- Sits between a robot's tool flange and the cup of the strain wave gear that turns it.
- Heights from the flange's bearing shoulder. A crossed roller bearing stands on it: bore 50 mm, 8 mm high. Its inner ring has to be clamped, and may be touched up to 53.5 mm across.
- The flange's journal ends at 6.4 mm. From it a 10.98 mm spigot rises to centre the cup.
- The cup's floor lies at 10.5 mm: a boss 27 mm across, with six M4 screws and two 4 mm dowels on a 19.5 mm circle, all going down into the flange.
- 34 N m peak, reversing, without any play.
- Greased and enclosed. 300 a year.

One set of screws has to do two jobs: hold the cup and clamp the bearing. So the disc reaches 1.5 mm into the bearing and stops 0.1 mm above the journal. A rim of 53.5 mm, 2.5 mm thick, rests on the inner ring. Tightening pulls towards that gap, so the ring is sure to be nipped.

The torque puts 34 / 0.0195 = 1,740 N on each dowel. In a loose hole the dowel would have to bridge the disc's 4 mm unsupported and bend. I therefore ream the two dowel holes through disc, cup and flange together, and the three stay a set. The six screw holes are plain 4.5 mm.

The 11.1 mm bore just clears the spigot, which centres the cup and not the disc. The disc is turned from C45, as the dowels press about 110 MPa on its holes, and blackened.

The part in build123d (millimetres):

```python
"""R1 clamp disc. The flange's bearing shoulder lies at z = -91.5, and z points up from it to the cup."""

import math
from collections import namedtuple
from functools import cache
from build123d import *

LEAD_IN = 0.5
CLEAR = {3: 3.4, 4: 4.5, 5: 5.5, 6: 6.6, 8: 9, 10: 11, 12: 13.5, 16: 18.5}
R1_SPLINE_Z = -61
R1_BEARING_Z = -91.5
BELT_PITCH = 3
BELT_LAND = 0.38
GROOVE_DEPTH, GROOVE_RADIUS, GROOVE_FLARE, TOOTH_TIP = 1.28, 0.91, 6, 0.28  # the HTD 3M groove
CUP_DEPTH = 20
CUP_BORE = 11
CUP_BOLTS = 19.5
R1_BEARING = (50, 66, 8)
INNER_SHOULDER = 3.5
AXES = {"X": Vector(1, 0, 0), "Y": Vector(0, 1, 0), "Z": Vector(0, 0, 1)}


def polar(radius, angle, centre=(0, 0)):
    return centre[0] + radius * math.cos(math.radians(angle)), centre[1] + radius * math.sin(math.radians(angle))


def circle_of(d, count, first=0, centre=(0, 0)):
    return [polar(d / 2, first + 360 * k / count, centre) for k in range(count)]


def across(axis, level):
    """The sketch plane square to an axis; its coordinates are the other two, in the order x, y, z."""
    return {"X": Plane.YZ.offset(level), "Y": Plane.XZ.offset(-level), "Z": Plane.XY.offset(level)}[axis]


def on(way, level, points=((0, 0),)):
    """A plane at each point of the face that lies at that level and looks that way."""
    base = across(way[1], level)
    return [Plane(base.from_local_coords(p), x_dir=base.x_dir, z_dir=AXES[way[1]] * (1 if way[0] == "+" else -1)) for p in points]


def outline(points):
    """A polygon; a third number rounds that corner."""
    with BuildSketch() as sketch:
        Polygon(*[p[:2] for p in points], align=None)
        for x, y, radius in (p for p in points if len(p) > 2 and p[2]):
            fillet(sketch.vertices().sort_by_distance((x, y, 0))[0], radius)
    return sketch.sketch


def disc(d, centre=(0, 0)):
    with BuildSketch() as sketch:
        with Locations(centre):
            Circle(d / 2)
    return sketch.sketch


def oblong(width, height, radius=0, centre=(0, 0)):
    with BuildSketch() as sketch:
        with Locations(centre):
            if 2 * radius >= height:
                SlotOverall(width, height)
            elif radius:
                RectangleRounded(width, height, radius)
            else:
                Rectangle(width, height)
    return sketch.sketch


def prism(sketch, axis, start, end, draft=0, edge=0):
    """A sketch extruded along an axis, with draft, and with its far edge rounded."""
    way = AXES[axis] * math.copysign(1, end - start)
    face = across(axis, start) * sketch.face()
    with BuildPart() as solid:
        extrude(face if face.normal_at().dot(way) > 0 else -face, abs(end - start), taper=draft)
        if edge:
            fillet(solid.faces().sort_by(Axis((0, 0, 0), way))[-1].edges(), edge)
    return solid.part


def spun(profile, axis="Z", centre=(0, 0)):
    """A profile of (radius, level) revolved about an axis."""
    place = on("+" + axis, 0, [centre])[0]
    with BuildPart() as solid:
        revolve(place * (Plane.XZ * outline(profile)), Axis(place.origin, place.z_dir))
    return solid.part


Cut = namedtuple("Cut", "kind name at size depth rough", defaults=(0,))


def drilled(name, at, d, depth):
    return Cut("drill", name, at, d, depth)


def reamed(name, at, d, depth, run_out=1):
    return Cut("ream", name, at, d, depth, run_out)


def pilot_hole(cut):
    """Diameter and full depth of the hole that is drilled for a cut."""
    if cut.kind == "tap":
        return round(cut.size[0] - cut.size[1] + 0.01, 1), cut.depth + 2 * cut.size[1]
    return (cut.size - (0.2 if cut.size < 13 else 0.5), cut.depth + cut.rough) if cut.kind == "ream" else (cut.size, cut.depth)


def pulley_d(teeth):
    return round(teeth * BELT_PITCH / math.pi - 2 * BELT_LAND, 2)


@cache
def pulley_plan(teeth):
    """Round-bottomed grooves with flared flanks and rounded tips."""
    rim = pulley_d(teeth) / 2
    with BuildSketch() as groove:
        with BuildLine():
            root = CenterArc((rim - GROOVE_DEPTH + GROOVE_RADIUS, 0), GROOVE_RADIUS, 90 + GROOVE_FLARE, 180 - 2 * GROOVE_FLARE)
            Polyline(root @ 1, root @ 1 + polar(2, -GROOVE_FLARE), root @ 0 + polar(2, GROOVE_FLARE), root @ 0)
        make_face()
    with BuildSketch() as notched:
        Circle(rim)
        add(groove.sketch, mode=Mode.SUBTRACT)
        fillet(notched.vertices().group_by(Axis.X)[-1], TOOTH_TIP)
    flanks = Wire(notched.edges().filter_by(lambda edge: edge.length < BELT_PITCH))
    low, high = sorted((flanks @ 0, flanks @ 1), key=lambda end: end.Y)
    pitch = [*flanks.edges(), Edge.make_three_point_arc(high, polar(rim, 180 / teeth), low.rotate(Axis.Z, 360 / teeth))]
    with BuildSketch() as plan:
        make_face([Rot(0, 0, 360 * k / teeth) * edge for k in range(teeth) for edge in pitch])
    return plan.sketch


def cutter(cut):
    """What one cut takes away, below z = 0."""
    if cut.kind == "teeth":
        return prism(disc(pulley_d(cut.size) + 2) - pulley_plan(cut.size), "Z", 0, -cut.depth)
    if cut.kind in ("face", "pocket", "slit", "mark"):
        return prism(oblong(*cut.size), "Z", 0, -cut.depth)
    if cut.kind in ("ring", "undercut"):
        return spun([(cut.rough / 2, 0), (cut.size / 2, 0), (cut.size / 2, -cut.depth), (cut.rough / 2, -cut.depth)])
    r = (cut.size[0] if cut.kind == "tap" else cut.size) / 2
    if cut.kind == "bore":
        return spun([(0, 0), (r + LEAD_IN, 0), (r, -LEAD_IN), (r, -cut.depth), (0, -cut.depth)])
    if cut.kind == "sink":
        return prism(disc(cut.size), "Z", 0, -cut.depth)
    d, depth = pilot_hole(cut)
    step = [(d / 2, -level) for level in sorted({cut.depth, depth})] if d < 2 * r else []
    return spun([(0, 0), (r, 0), (r, -cut.depth), *step, (0, -depth - 0.3 * d)])


def machine(cuts):
    if cuts:
        add([p.location * tool for cut, tool in zip(cuts, map(cutter, cuts)) for p in cut.at], mode=Mode.SUBTRACT)


Turned = namedtuple("Turned", "start outside inside cuts edge", defaults=((), (), 0.3))


def contour(start, steps, edge, outer):
    """The (radius, z) points of a row of steps, with their outer corners chamfered."""
    points, sign = [], 1 if outer else -1
    for k, (d, end, *lead) in enumerate(steps):
        for z, other, way in ((start, k - 1, 1), (end, k + 1, -1)):
            rise = sign * (d - steps[other][0]) / 2 if 0 <= other < len(steps) else math.inf
            corner = [(d / 2 - sign * edge, z), (d / 2, z + way * edge)] if edge and d and rise > 1.5 * edge else [(d / 2, z)]
            if lead and way > 0:
                corner = [(d / 2 - sign * lead[0] * math.tan(math.radians(25)), z), (d / 2, z + lead[0])]
            points += corner[::way]
        start = end
    return points


def turn(piece):
    inside = piece.inside or ((0, piece.outside[-1][1]),)
    add(spun(contour(piece.start, piece.outside, piece.edge, True) + contour(piece.start, inside, piece.edge, False)[::-1]))
    machine(piece.cuts)


CUP_DOWELS, CUP_HOLES = circle_of(CUP_BOLTS, 2), [polar(CUP_BOLTS / 2, side * angle) for side in (-1, 1) for angle in (45, 90, 135)]
R1_CUP_FACE = R1_SPLINE_Z - CUP_DEPTH
R1_BEARING_TOP = R1_BEARING_Z + R1_BEARING[2]
R1_DISC_FACE = R1_CUP_FACE - 4
CLAMP_DISC = Turned(R1_DISC_FACE, ((R1_BEARING[0] - 0.2, R1_BEARING_TOP), (R1_BEARING[0] + INNER_SHOULDER, R1_CUP_FACE)), ((CUP_BORE + 0.1, R1_CUP_FACE),), [
    drilled("Cup", on("+Z", R1_CUP_FACE, CUP_HOLES), CLEAR[4], 5),
    reamed("Dowels", on("+Z", R1_CUP_FACE, CUP_DOWELS), 4, 5)])
piece = CLAMP_DISC

with BuildPart() as turned:
    turn(piece)

result = turned.part
```
